The underside of a small rover needs a removable cover that keeps gravel off its chains and circuit boards.

Requirements, from the frame's centre, y to the rear:
- The welded frame above is 372 x 416 mm; the cover must not stand out past it.
- Six M4 threads in the frame at (±128.9, ±189) and (±165.5, 0), each up to 0.5 mm out of place after welding.
- A gamma detector at (-84, -128) looks down through the cover and should lose less than 5 % of its signal at 662 keV.
- Water must drain from the two side bays, which are centred at x ±165.5 with axles at y ±178, and from the middle.
- Indicator lamps on the boards at (16, -20) and (-44.5, 177.4) should be visible from below.
- Hands meet its corners during service.
- 25 a year.

Thin aluminium suits both the gravel and the detector. At 1.52 mm the sheet passes exp(-0.2 x 0.152) = 97 % of 662 keV gammas, so no window has to be cut where stones could enter.

The plate is laser-cut flat from 5052-H32, 370 x 414 mm. That keeps it 1 mm inside the frame all round, and its corners are rounded to 3 mm for hands.

The screw holes are 5.4 mm for M4, which gives 0.7 mm of shift each way for the frame's weld scatter. A 7.6 mm button head still covers them.

Four more 5.4 mm holes drain the side bays below the axles. Two 10 mm holes sit under the lamps, so the same openings drain the middle and show the lights.

CAD program (CadQuery, mm):

```python
"""Belly plate."""

import cadquery as cq

WHEELBASE = 356
CORNERS = {"front left": (1, -1), "rear left": (1, 1), "rear right": (-1, 1), "front right": (-1, -1)}
PLATE, THIN = 3.04, 1.52  # aluminium 5052 sheet: the frame's, and this cover's
CLINCH_HOLE = 5.4
HAND_R = 3  # corners that a hand meets
FRAME_W = 372
FRAME_L = 416
RAIL_L = FRAME_L - 2 * PLATE
OUTER_X = FRAME_W / 2  # outer face of an outer rail
CHAIN_GAP = 35
INNER_X = OUTER_X - PLATE - CHAIN_GAP  # outer face of an inner rail
GUSSET_NUT = 16
BELLY_INSET = 1
BELLY_SCREWS = [(sx * (INNER_X - PLATE - GUSSET_NUT), sy * (RAIL_L / 2 - GUSSET_NUT)) for sx, sy in CORNERS.values()] + [(sx * (INNER_X + CHAIN_GAP / 2), 0) for sx in (1, -1)]
CONVERTER_AT = (-10, 172)
DRIVER_LAMP = (16, -20)
DRAIN = 10
CONVERTER_LAMP = (34.5, 5.4)

plate = (
    cq.Workplane("XY")
    .rect(FRAME_W - 2 * BELLY_INSET, FRAME_L - 2 * BELLY_INSET)
    .extrude(THIN)
    .edges("|Z")
    .fillet(HAND_R)
)
plate = (
    plate.cut(
        cq.Workplane("XY")
        .pushPoints(BELLY_SCREWS)
        .circle(CLINCH_HOLE / 2)  # wide, for the weldment's scatter
        .extrude(THIN)
    )
    .cut(
        cq.Workplane("XY")
        .rarray(2 * INNER_X + CHAIN_GAP, WHEELBASE, 2, 2)
        .circle(CLINCH_HOLE / 2)  # drains of the chain bays
        .extrude(THIN)
    )
    .cut(
        cq.Workplane("XY")
        .pushPoints([DRIVER_LAMP, (CONVERTER_AT[0] - CONVERTER_LAMP[0], CONVERTER_AT[1] + CONVERTER_LAMP[1])])
        .circle(DRAIN / 2)  # they drain the frame, and show the boards' lamps
        .extrude(THIN)
    )
)

result = plate
```
